A camera hangs from a box on one motor joint. I need the fixed hub that holds that joint's bearings and stator. Datum: the hub's visible face, z = 0, with +z toward the turning cup.

- Box: 18 mm recess with a 0.6 mm flat at 90°, from z = −2.2 to −1. Three M1.6 screws come from behind at radius 7, at 25/145/265°. Behind it is a 10 mm hole.
- Two bearings, 4 x 8 x 3: the front one ends at z = 6.3 and is bonded; the rear one starts at −3 and must slide. A wave washer, 7.9 x 6.7, 0.5 high when fitted, pushes it back.
- Stator: bore 9.64, from z = 1.1 to 4.1. Its plug, 3.5 x 1.1, passes at radius 6.5, 216°.
- Turning cup: 20 mm across, 0.3 away. Its web at z = 6.6 has a stop groove, radius 4.4, 2 wide, 1.2 deep, whose round ends are centred at ±151° when the cup is in mid-travel. The cup must turn 140° each way before it meets the stop. The stop stands at 0°.

Loads: 101 N on the front bearing, 91 N opposite on the rear, 0.33 N m on the stop. 800 a year.

Nearly everything here is round about one axis, so the hub is turned from 6061-T6 bar and then milled.

A 9.6 mm tube carries the stator outside and the bearings inside. The front seat is 8.02 mm, with room for adhesive; the rear one is 8.005 mm, so that the ring slides under the washer. A 7 mm shoulder between them backs the front ring and the washer. A 10.6 mm step sets the stator's height.

The flange is 2.2 mm thick, all of it thread for the M1.6 screws. Its front 1 mm widens to a 20 mm rim that covers the recess and matches the cup. The flat clocks the hub, and with it the stop.

The stop is a lug left standing on the tube's tip when the rest is milled away. It reaches 1 mm into the groove. 0.33 N m gives 75 N on 0.75 mm², or 100 MPa, well under the alloy's yield.

A 4.4 x 2 mm slot lets the stator's plug through.

The model, in build123d:

```python
"""Yaw collar."""

from math import cos, radians, sin
from build123d import *

M16 = 1.6
CUP_D = 20
EDGE = 0.2
LEAD = 0.3
HUB_D, HUB_T, HUB_PLAY, COLLAR_T = 18, 2.2, 0.1, 1
HUB_FLAT, HUB_FLAT_R = 0.6, 4  # clocks the hub
TUBE_D, TUBE_L, HUB_BACK, STATOR_STEP_D = 9.6, 6.3, -3, 10.6
BEARING_D = 8
BEARING_W = 3
SHOULDER_D = 7
BEARING_ZS = (HUB_BACK, TUBE_L - BEARING_W)
FRONT_SEAT_D, REAR_SEAT_D = BEARING_D + 0.02, BEARING_D + 0.005  # the front ring is bonded; the rear one slides, and takes the preload
WAVE_FITTED = 0.5
SHOULDER_Z = HUB_BACK + BEARING_W + WAVE_FITTED
HUB_SCREW_R, HUB_SCREW_ANGLES = 7, (25, 145, 265)
LEADS_R, LEADS_ANGLE, LEADS_SLOT_L, LEADS_SLOT_W = 6.5, 216, 4.4, 2  # the motor's plug passes this slot
STOP_R = 4.4
STOP_W = 2
LUG_H = 1.3
LUG_ARC = 14
STATOR_Z = 1.1
SEAM = 0.15


def polar(r, angle):
    return r * cos(radians(angle)), r * sin(radians(angle))


HUB_SCREWS = [polar(HUB_SCREW_R, a) for a in HUB_SCREW_ANGLES]
LEADS = polar(LEADS_R, LEADS_ANGLE)


def turned(*outline):
    """A solid of revolution about Z, from (diameter, z) corners."""
    with BuildPart() as body:
        with BuildSketch(Plane.XZ):
            Polygon(*[(d / 2, z) for d, z in outline], align=None)
        revolve(axis=Axis.Z)
    return body.part


def corners_of(sketch):
    """The vertices at which an outline has a kink."""
    found = []
    for v in sketch.vertices():
        ways = [e.tangent_at(end) for e in sketch.edges() for end in (0, 1) if (e.position_at(end) - Vector(v)).length < 1e-5]
        if len(ways) == 2 and ways[0].cross(ways[1]).length > 0.01:
            found.append(v)
    return found


def stop_arc(start, end):
    """The plan of the stop's lug or groove: their round ends fit each other."""
    with BuildSketch() as slot:
        SlotArc(Edge.make_circle(STOP_R, start_angle=start, end_angle=end), STOP_W)
    return slot.sketch


def hub_plan(play=0):
    """A hub's pilot, with its flat."""
    with BuildSketch() as plan:
        Circle((HUB_D - play) / 2)
        with Locations((0, (HUB_D - play) / 2 - HUB_FLAT)):
            Rectangle(HUB_D, HUB_D, align=(Align.CENTER, Align.MIN), mode=Mode.SUBTRACT)
        fillet(corners_of(plan), HUB_FLAT_R)
    return plan.sketch


def leads_slot():
    with BuildSketch() as slot:
        with Locations(LEADS):
            SlotOverall(LEADS_SLOT_L, LEADS_SLOT_W, rotation=LEADS_ANGLE + 90)
    return slot.sketch


def hub_outline(collar):
    """(diameter, z) round a hub's outside, from its back to its tip; the yaw hub has a rim that shows under the box."""
    flange = HUB_D - HUB_PLAY
    rim = [(flange, -COLLAR_T), (CUP_D, -COLLAR_T), (CUP_D, -SEAM), (CUP_D - 2 * SEAM, 0)] if collar else [(flange, 0)]
    return [(TUBE_D - 2 * EDGE, HUB_BACK), (TUBE_D, HUB_BACK + EDGE), (TUBE_D, -HUB_T), (flange - 2 * LEAD, -HUB_T), (flange, LEAD - HUB_T), *rim,
            (STATOR_STEP_D, 0), (STATOR_STEP_D, STATOR_Z), (TUBE_D, STATOR_Z), (TUBE_D, TUBE_L + LUG_H - EDGE), (TUBE_D - 2 * EDGE, TUBE_L + LUG_H)]


collar = True

front, rear, tip, past_lug = FRONT_SEAT_D, REAR_SEAT_D, TUBE_L + LUG_H, 3 * LUG_ARC
with BuildPart() as hub:
    add(turned(*hub_outline(collar), (front + 2 * EDGE, tip), (front, tip - EDGE), (front, BEARING_ZS[1]), (SHOULDER_D, BEARING_ZS[1]),
               (SHOULDER_D, SHOULDER_Z), (rear, SHOULDER_Z), (rear, HUB_BACK + LEAD), (rear + 2 * LEAD, HUB_BACK)))
    # all of the tip but the stop lug is milled away, and the seat gets a new lead-in
    with BuildSketch(Plane.XY.offset(TUBE_L)):
        Circle(TUBE_D)
        add(stop_arc(-LUG_ARC / 2, LUG_ARC / 2), mode=Mode.SUBTRACT)
    extrude(amount=LUG_H, mode=Mode.SUBTRACT)
    with BuildSketch(Plane((0, 0, TUBE_L), polar(1, past_lug), polar(1, past_lug - 90))):
        Polygon((front / 2 - EDGE, 0), (front / 2 - EDGE, -2 * EDGE), (front / 2 + EDGE, 0), align=None)
    revolve(axis=Axis.Z, revolution_arc=360 - 2 * past_lug, mode=Mode.SUBTRACT)
    with BuildSketch(Plane.XY.offset(-HUB_T)):
        Circle(CUP_D)
        add(hub_plan(HUB_PLAY), mode=Mode.SUBTRACT)
    extrude(amount=HUB_T - COLLAR_T * collar, mode=Mode.SUBTRACT)
    with BuildSketch():
        with Locations(*HUB_SCREWS):
            Circle(M16 / 2)
        add(leads_slot())
    extrude(amount=-HUB_T, mode=Mode.SUBTRACT)

result = hub.part
```
